A thin code disc has to turn true with a motor's shaft. The hub that joins them is needed 20,000 times a year.

- Shaft tail: 5.99 mm across and 6 mm long from a shoulder, with a flat 2.6 mm from the axis. The shoulder is 7.99 mm across, with a 0.3 mm chamfer.
- Disc: 0.1 mm thick, bore 11 mm, track at radius 11 mm with 1000 lines. It is bonded on, with its rear face 1.0 mm behind the shoulder.
- The reader's fork reaches in to radius 8.5 mm on both sides of the disc.
- A cover closes the space 6.7 mm behind the shoulder.
- An M2.5 x 4 set screw, 3.5 mm behind the shoulder, locks the hub. It must not stand out.
- The hub must come off again for service.
- Speed reaches 2000 rpm. Eccentricity reads directly as a position error, which should stay well under the motor's 1.2° step.

Eccentricity matters most, so the 6 mm bore, the disc's pilot and its seat are turned in one chucking. Free-cutting brass suits that, and it takes a small thread cleanly.

The pilot is 10.96 mm across and 1 mm long. Its end face stops on the shaft's shoulder, which sets the disc's height without a gauge. The disc slips over it and is bonded against the face of the body. Play of 0.02 mm there and 0.005 mm in the bore could put the track 0.025 mm off centre, or 0.13° at radius 11.

The body is 15 mm across, 1 mm clear of the reader's fork. It is 5 mm long, which leaves 0.7 mm to the cover. Its wall of 4.5 mm swallows the 4 mm set screw, whose thread enters the body at half its length and meets the shaft's flat.

The part in CadQuery (millimetres):

```python
"""Disc hub. z = 0 is the disc's seat, 1 mm behind the shaft's shoulder; +Z points to the rear, toward the cover."""

import cadquery as cq

LEAD_IN = 0.3
DISC_BORE = 11
DISC_HUB_D, DISC_HUB_L, DISC_PILOT_L, DISC_HUB_BORE = 15, 5, 1, 6
SET_SCREW_D = 2.5
DISC_PILOT_D = DISC_BORE - 0.04

bore, pilot, body = DISC_HUB_BORE / 2, DISC_PILOT_D / 2, DISC_HUB_D / 2
hub = (
    cq.Workplane("XZ")
    .polyline([(bore + LEAD_IN, -DISC_PILOT_L), (pilot - LEAD_IN, -DISC_PILOT_L), (pilot, LEAD_IN - DISC_PILOT_L), (pilot, 0), (body, 0),
               (body, DISC_HUB_L - LEAD_IN), (body - LEAD_IN, DISC_HUB_L), (bore, DISC_HUB_L), (bore, LEAD_IN - DISC_PILOT_L)])
    .close()
    .revolve(360, (0, 0, 0), (0, 1, 0))
)
set_screw = cq.Workplane("XZ", origin=(0, 0, DISC_HUB_L / 2)).circle(SET_SCREW_D / 2).extrude(-DISC_HUB_D)

result = hub.cut(set_screw)
```
